This rib ends a drone's left wing panel where it meets the fuselage stub. Take x outboard from the centreline, y aft, z above the chord plane. The root face is at x = 135; the section there runs from y = 364 to 632 and is 33 mm thick, inside 0.5 mm skins. Rigid foam lines the skins: 2 mm ahead of the main spar and behind the rear one, from x = 147 outward, and between the spars 3 mm above and 2 mm below, from x = 157.

It must hold:

- a 24 mm aluminium sleeve at y = 476, z = 6, from x = 136 outward
- a sliding 10 mm carbon tube at y = 570.5, z = 4, reaching x = 183
- a locking tongue, 12 x 6 mm, 15 mm deep, at y = 555, z = 5
- a connector at y = 518, z = 6: flange 53 x 12.5 mm seated at x = 140, body 41.2 x 10.6 mm, two screws 47 mm apart
- two channel spars, with webs at y = 445 from x = 140 and y = 547 from x = 154

Loads: 27 N m of twist between the two tubes, and 180 N of lift. 150 a year.

Six fittings meet in one 33 mm thick section, with pockets from the root face and tubes and tongues on the other side. Milling would need many set-ups, and 150 a year would not pay for a mould, so I sinter it in PA12.

Twist passes between the tubes, just where the connector's window weakens the rib. There the rib stays solid for its full 11 mm. Elsewhere it is mostly a 3 mm web with a 1 mm rim, which gives the skins a wide bonding face, and two 16 mm holes lighten the nose.

The aluminium sleeve is bonded in a 20 mm long boss. The carbon tube slides in a 10.3 mm blind bore that ends at x = 183.2. Tongues 3.9 mm thick lie along the spar webs and take over their shear through the bond. The connector's flange has 0.2 mm of play, so this half is fixed and its mate has to float.

The carbon tube's boss needs room in the foam. It is 12.8 mm across, and only 11.9 mm is free between the upper and lower foam there, so in plain panels it would dig in by about 0.4 mm above and 0.6 mm below and hold the skins off their bond. Its wall is only 1.25 mm, so the foam must give way: I ask the foam panels' designer for a groove along the boss in both, centred on y = 570.5, 8 mm wide and 1 mm deep, from x = 147 to 186, cut before the wing is closed. That clears the boss by about 0.6 mm above and 0.4 mm below, and leaves 1 mm of foam on each skin. The model below shows only the rib.

The model, in FreeCAD:

```python
"""Left root rib."""

import math
import FreeCAD as App
import Part
from FreeCAD import Vector

BOND = 0.15
WING_WALL = 0.5
PRINT_WALL = 1.0
EDGE = 0.6  # half the thickness of a trailing edge
WING_ROOT, WING_TIP = 135, 1150  # x of the wing panel's two ends
ROOT_LEAD, TIP_LEAD, TRAIL = 364, 448, 632
WING_THICK = 0.125
WING_CAMBER = 0.025
PLUG_Y, PLUG_Z = 518, 6  # the wing root's connector
JOINT_GAP = 0.2
# roll-wrapped carbon tube, with 0.2 of play in its sleeve
MAIN_Y, MAIN_Z, MAIN_D = 476, 6, 22
REAR_Y, REAR_Z, REAR_D, REAR_REACH = 570.5, 4, 10, 183
SLEEVE_WALL, SLEEVE_PLAY = 0.9, 0.2
TONGUE = (28, 12, 6)
TONGUE_OUT = 13
WING_LOCK = (555, 5)
DSUB_FLANGE = (53, 12.5)
DSUB_BODY = (41.2, 10.6)
DSUB_MATED = 6.2
DSUB_SCREWS = (23.5, -23.5)
PLUG_PLAY = 0.2
WINDOW_CORNER = 2.7  # of the plug's window in the root rib
# chord, flange, root of a channel; a negative flange points forward
MAIN_SPAR, REAR_SPAR = (0.30, -12, 140), (0.68, 7, 154)
SPAR_TO = 1132
X, Y, Z = Vector(1, 0, 0), Vector(0, 1, 0), Vector(0, 0, 1)


def mix(a, b, t):
    return a + (b - a) * t


def peg(at, d, length):
    return Part.makeCylinder(d / 2, length, Vector(*at), X)


def brick(x0, x1, y0, y1, z0, z1):
    return Part.makeBox(x1 - x0, y1 - y0, z1 - z0, Vector(x0, y0, z0))


def lead_in(at, d, size):
    return Part.makeCone(d / 2 + size, d / 2, size, Vector(*at), X)


def wing_lead(x):
    return mix(ROOT_LEAD, TIP_LEAD, (x - WING_ROOT) / (WING_TIP - WING_ROOT))


def foil_point(x, f, side, inset=0.0):
    """The point at the fraction f of a NACA four-digit section: upper side 1, lower -1."""
    lead = wing_lead(x)
    chord = TRAIL - lead

    def height(g):
        half = 5 * WING_THICK * (0.2969 * math.sqrt(g) - 0.126 * g - 0.3516 * g ** 2 + 0.2843 * g ** 3 - 0.1036 * g ** 4)
        return chord * WING_CAMBER * (1 - ((g - 0.4) / (0.4 if g < 0.4 else 0.6)) ** 2) + side * (chord * half + EDGE * g)

    inward = Vector(Y)
    if f:
        inward = Vector(0, side * (height(f + 1e-6) - height(f)), -side * chord * 1e-6)
        inward.normalize()
    return Vector(x, lead + f * chord, height(f)) + inward * inset


def skin_z(x, y, side):
    lead = wing_lead(x)
    return foil_point(x, (y - lead) / (TRAIL - lead), side).z


def foil_side(x, side, inset, back):
    return [foil_point(x, (math.sqrt(back) * k / 14) ** 2, side, inset) for k in range(15)]


def foil_wire(x, inset, back):
    points = foil_side(x, 1, inset, back)[::-1] + foil_side(x, -1, inset, back)[1:]
    curve = Part.BSplineCurve()
    curve.interpolate(Points=points, Parameters=[float(k) for k in range(len(points))])
    return Part.Wire([curve.toShape(), Part.makeLine(points[-1], points[0])])


def panel(x0, x1, inset, back):
    """A stretch of wing from the leading edge to a fraction of the chord."""
    return Part.makeLoft([foil_wire(x, inset, back) for x in (x0, x1)], True, True)


def tongue_pocket(x0, x1, lock, grow=BOND):
    y, z = lock
    return brick(x0, x1, y - TONGUE[1] / 2 - grow, y + TONGUE[1] / 2 + grow, z - TONGUE[2] / 2 - grow, z + TONGUE[2] / 2 + grow)


def plug_pocket(x0, x1, size, grow):
    return brick(x0, x1, PLUG_Y - size[0] / 2 - grow, PLUG_Y + size[0] / 2 + grow,
                 PLUG_Z - size[1] / 2 - grow, PLUG_Z + size[1] / 2 + grow)


RIB_INSET = WING_WALL + BOND


def spar_place(spar):
    """A spar's place (x along the outside of its web)."""
    chord, flange, root = spar
    start, end = [Vector(x, mix(wing_lead(x), TRAIL, chord) + math.copysign(0.1, flange), 0) for x in (root, SPAR_TO)]
    angle = math.degrees(math.atan2(end.y - start.y, end.x - start.x))
    return App.Placement(start, App.Rotation(Z, angle))


def spar_lap(spar):
    """The root rib's tongue on the back of a spar's web, which takes over its shear."""
    _, flange, root = spar
    place = spar_place(spar)
    y = place.Base.y
    bottom, top = [side * (min(side * skin_z(root, v, side) for v in (y, y + flange)) - WING_WALL - 0.08) for side in (-1, 1)]
    way = -math.copysign(1, flange)
    y0, y1 = sorted((way * 0.1, way * 4))
    lap = brick(WING_ROOT + 1.5 - root, 30, y0, y1, bottom + 2.5, top - 3.5)
    return lap.transformed(place.toMatrix())


def make_left_root_rib():
    """Solid between the two joiners, where it passes the twist round the plug."""
    x = WING_ROOT
    seat = x - JOINT_GAP - 1 + DSUB_MATED
    sleeve_d = MAIN_D + SLEEVE_PLAY + 2 * SLEEVE_WALL

    rib = panel(x, x + 11, RIB_INSET, 0.98)
    hollow = panel(x + 3, x + 12, RIB_INSET + PRINT_WALL, 0.92)
    rib = rib.cut(hollow.cut(brick(x, x + 13, MAIN_Y, REAR_Y, -30, 30)))
    slot = brick(-1, 12, MAIN_SPAR[1] - 1, 0.5, -30, 30)
    rib = rib.cut(slot.transformed(spar_place(MAIN_SPAR).toMatrix()))

    rib = rib.multiFuse([
        spar_lap(MAIN_SPAR),
        spar_lap(REAR_SPAR),
        peg((x + 1, MAIN_Y, MAIN_Z), sleeve_d + 4, 20),
        peg((x + 1, REAR_Y, REAR_Z), REAR_D + 2.8, REAR_REACH - x + 1),  # needs a groove in the foam above and below
        tongue_pocket(x + 1, x + 17, WING_LOCK, 1.8),
        plug_pocket(x + 1, seat + 7, (DSUB_FLANGE[0] + 2, DSUB_FLANGE[1]), 2),
    ])

    # The recess, window and screw pilots for a D-sub that goes in from the root face
    window = plug_pocket(x, seat + 8, DSUB_BODY, PLUG_PLAY)
    window = window.makeFillet(WINDOW_CORNER, [e for e in window.Edges if e.BoundBox.XLength > 1])
    cuts = [
        peg((x, MAIN_Y, MAIN_Z), sleeve_d + 2 * BOND, 22),
        lead_in((x, MAIN_Y, MAIN_Z), sleeve_d + 2 * BOND, 0.5),
        peg((x, REAR_Y, REAR_Z), REAR_D + 0.3, REAR_REACH - x + 0.2),
        lead_in((x, REAR_Y, REAR_Z), REAR_D + 0.3, 0.5),
        tongue_pocket(x, x + TONGUE[0] - TONGUE_OUT, WING_LOCK),
        plug_pocket(x, seat, DSUB_FLANGE, PLUG_PLAY),
        window,
    ]
    cuts += [peg((seat, PLUG_Y + y, PLUG_Z), 1.75, 7) for y in DSUB_SCREWS]
    cuts += [peg((x, y, 4), 16, 3) for y in (392, 418)]
    for tool in cuts:
        rib = rib.cut(tool)
    return rib.removeSplitter()


result = make_left_root_rib()
Part.show(result)
```
